- Keeps a toothed belt from running off the left end of a 24-tooth pinion.
- The pinion is 22.2 mm over its teeth. Beyond them the shaft continues as a 16.84 mm seat, 0.9 mm long.
- The belt's back runs at 24.7 mm diameter, and its edge lies 0.2 mm inside the pinion's end.
- It can only go on after the belt, and must then stay put.
- The housing leaves a round space of 25 mm diameter about the shaft and 1.3 mm beyond the pinion's end.
- Load: the belt's light sideways drift.
- Number needed: 20 a year.

With 1.3 mm of depth there is no room for screws, so this is a thin ring held by its press fit. The bore is 16.8 mm on a 16.84 mm seat. That 0.04 mm grips well enough for a belt that only drifts, and the pinion's end face gives the ring its stop.

It is 0.9 mm thick, flush with the shaft's end, and leaves 0.4 mm to the housing. The outside is 24.5 mm: 1.2 mm above the tooth tips, so it covers nearly the whole edge of the belt, and 0.25 mm clear of the housing all round.

The outer edge on the belt's side has a 0.3 mm chamfer, so a drifting belt meets a slope and not a sharp corner. Stainless 303 turns cleanly at this thickness and resists the belt's rubbing better than aluminium would.

CAD program (FreeCAD, mm):

```python
"""Pinion flange. z = 0 is its outer face, flush with the shaft's end; the face at z = 0.9 lies against the pinion's end."""

import FreeCAD as App
import Part
from FreeCAD import Vector

MIDDLE_SEAT_D = 16.8
PINION_FLANGE = [(MIDDLE_SEAT_D, 0), (24.5, 0), (24.5, 0.9 - 0.3), (24.5 - 2 * 0.3, 0.9), (MIDDLE_SEAT_D, 0.9)]


def half_section(corners):
    points = [Vector(d / 2, 0, z) for d, z in corners]
    return Part.Face(Part.makePolygon(points + points[:1]))


corners = PINION_FLANGE

result = half_section(corners).revolve(Vector(0, 0, 0), Vector(0, 0, 1), 360)
Part.show(result)
```
